A 34 kg balance weight slides on a polished stainless shaft and is clamped by three hand knobs. Each knob's M8 stud is too short to reach the shaft, so a loose pin has to pass the push on.

Depths are from the weight's rim, along the radial hole. The M8 thread runs to 48 mm, then a 6.8 mm hole to 86, then a 5.5 mm hole to the weight's bore at 94. With the weight centred, the shaft's surface is at 94.2, and the tightened stud ends at 44. Reckon with about 2 kN from a firm hand.

The pin goes in from the rim. It must not scar the shaft, and must not fall through when the weight is off it. Sixty a year.

From stud to shaft is 94.2 - 44 = 50.2 mm, and that is the pin's length. Brass is softer than the stainless shaft, so the pin takes the marks. C360 also turns cleanly.

The body is bright bar of 6.35 mm, used as it comes. It drops through the M8 thread's core and the 6.8 hole with 0.45 to spare. Only the ends are turned.

The inner end has a nose of 5.3 mm, 9 long, that passes the 5.5 hole. Clamped, the pin's shoulder stands at 85.2, short of the hole's step at 86, so the whole push reaches the shaft. With the weight off, the shoulder lands on the step and the nose shows by about a millimetre.

At 2 kN the nose carries about 90 MPa, and its tip, 3.7 across inside the chamfer, about 190. Chamfers of 0.8 and 0.5 help the ends in.

The model, in CadQuery:

```python
"""Thrust pin. z runs outward from the nose's tip, which bears on the shaft, 94.2 below the weight's rim."""

import cadquery as cq

BAR_D = 101.6
WEIGHT_D = 290
KNOB_STUD = 40
KNOB_SUNK = 4
THRUST_PIN_D = 6.35
THRUST_PIN_LONG = (WEIGHT_D - BAR_D) / 2 - KNOB_SUNK - KNOB_STUD
THRUST_NOSE = (5.3, 9)

pin = (
    cq.Workplane("XY")
    .circle(THRUST_NOSE[0] / 2)
    .extrude(THRUST_NOSE[1])
    .faces("<Z")
    .edges()
    .chamfer(0.8)
    .faces(">Z")
    .workplane()
    .circle(THRUST_PIN_D / 2)
    .extrude(THRUST_PIN_LONG - THRUST_NOSE[1])
    .faces(">Z")
    .edges()
    .chamfer(0.5)
)

result = pin
```
